The frame of a vacuum slab lifter is a closed ring that also stores vacuum. This is its top side. The other three sides take whatever section is chosen here.

- The ring surrounds a cabinet of 292 x 392, with about 4 mm to spare all round for welds. The 292 runs along this part.
- The whole ring should store at least 5.5 litres at 80% vacuum, and its air must pass freely round the corners.
- Two lifting lugs, each 100 wide, are fixed to the middle of the front and back faces. A sling 90 wide must fit between them.
- The sling pulls up with 4.9 kN.
- The ring may be up to 450 wide.
- Outdoor use, 60 a year.

One length of rectangular hollow section can be beam and tank wall at once. The sling asks for more than 90 between the lugs, so I take a depth of 101.6. A height of 50.8 and a wall of 4 leave an inside of about 4,000 mm². Round a ring of this size that gives 6.4 litres.

The length is 402 over the corners, which leaves an opening of 300.4. Both ends are mitred at 45 degrees. The bores then meet without extra holes, and one weld round each corner seals the ring. Butted ends would need caps and cross drillings.

The strength is ample. 4.9 kN in the middle makes at most 430 N m, or 22 MPa. Vacuum bends the 93.6 mm wide wall with about as much again. A thinner wall would carry that, but 4 mm is easier to weld airtight. S355 section is sawn and needs no other work.

CAD program (CadQuery, mm):

```python
"""Top tube."""

import cadquery as cq

FRAME_W = 402
TUBE_DEEP, TUBE_WIDE, TUBE_WALL, TUBE_R = 101.6, 50.8, 4, 6


def panel_bar(width, height, radius, length):
    """A bar along x with rounded corners."""
    return cq.Workplane("XY").box(length, width, height).edges("|X").fillet(radius)


length = FRAME_W

side = panel_bar(TUBE_DEEP, TUBE_WIDE, TUBE_R, 2 * length)
room = panel_bar(TUBE_DEEP - 2 * TUBE_WALL, TUBE_WIDE - 2 * TUBE_WALL, TUBE_R - TUBE_WALL, 2 * length)

# Both ends are mitred at 45 degrees, with the long side on top
middle = (length - TUBE_WIDE) / 2
mitre = (
    cq.Workplane("XZ")
    .polyline([
        (-middle + TUBE_WIDE, -TUBE_WIDE),
        (middle - TUBE_WIDE, -TUBE_WIDE),
        (middle + TUBE_WIDE, TUBE_WIDE),
        (-middle - TUBE_WIDE, TUBE_WIDE),
    ])
    .close()
    .extrude(TUBE_DEEP, both=True)
)

result = side.cut(room).intersect(mitre)
```
